When a floor robot parks, its dock sucks the dust out through a port in the dust box. In between, something must keep that port shut.

- The port is a recess 15 mm deep. Its end wall is 48.7 mm wide and 17.9 mm high, with 0.8 mm fillets all round. Datum: the middle of the end wall's lower edge.
- The hole in the end wall is 40 mm wide, centred, from 2.0 to 12.5 mm up.
- The dock's suction, from outside, must open the part, which has to stay within the recess.
- The robot's own suction, from inside, reaches 6 kPa when its inlet is blocked, and must close the part.
- Fine dust, hair and some damp, at 10 to 35 °C.
- No lead or drive can reach this place.
- 100,000 a year.

Since suction comes from either side in turn, a plain rubber flap on the outer side of the wall works as a valve by itself. It is cut from 1 mm NBR sheet with a steel-rule die, the cheapest tool for a flat part.

The flap is 46 x 16.2 mm, which keeps it off the recess's fillets. The top 4 mm are for glue, and the other 12.2 mm hang free. Bent up by 60 degrees it reaches 11.1 mm out, with its thickness, within the 15 mm recess. The corners are rounded by 1.5 mm.

It laps the hole by 3 mm at each side but only 1.2 mm at the bottom. At 6 kPa the free span sags into the hole by about 1 mm, taking 5 MPa for the rubber's modulus, which draws the lower edge up by some 0.3 mm. The lap should hold, but dust on the edge can make it leak, so the seal is to be tested.

The model, in CadQuery:

```python
"""Port flap. The origin is the middle of its top edge, on the face that is glued to the end wall, 17 mm above that wall's lower edge.
y is up, and z points out of the recess."""

import cadquery as cq

PORT_HALF = 24.5
PORT_Z = (12.8, 31)
FLAP_T = 1

width = 2 * PORT_HALF - 3
height = PORT_Z[1] - PORT_Z[0] - 2

result = (
    cq.Workplane("XY")
    .box(width, height, FLAP_T, centered=(True, True, False))
    .edges("|Z")
    .fillet(1.5)
    .translate((0, -height / 2, 0))
)
```
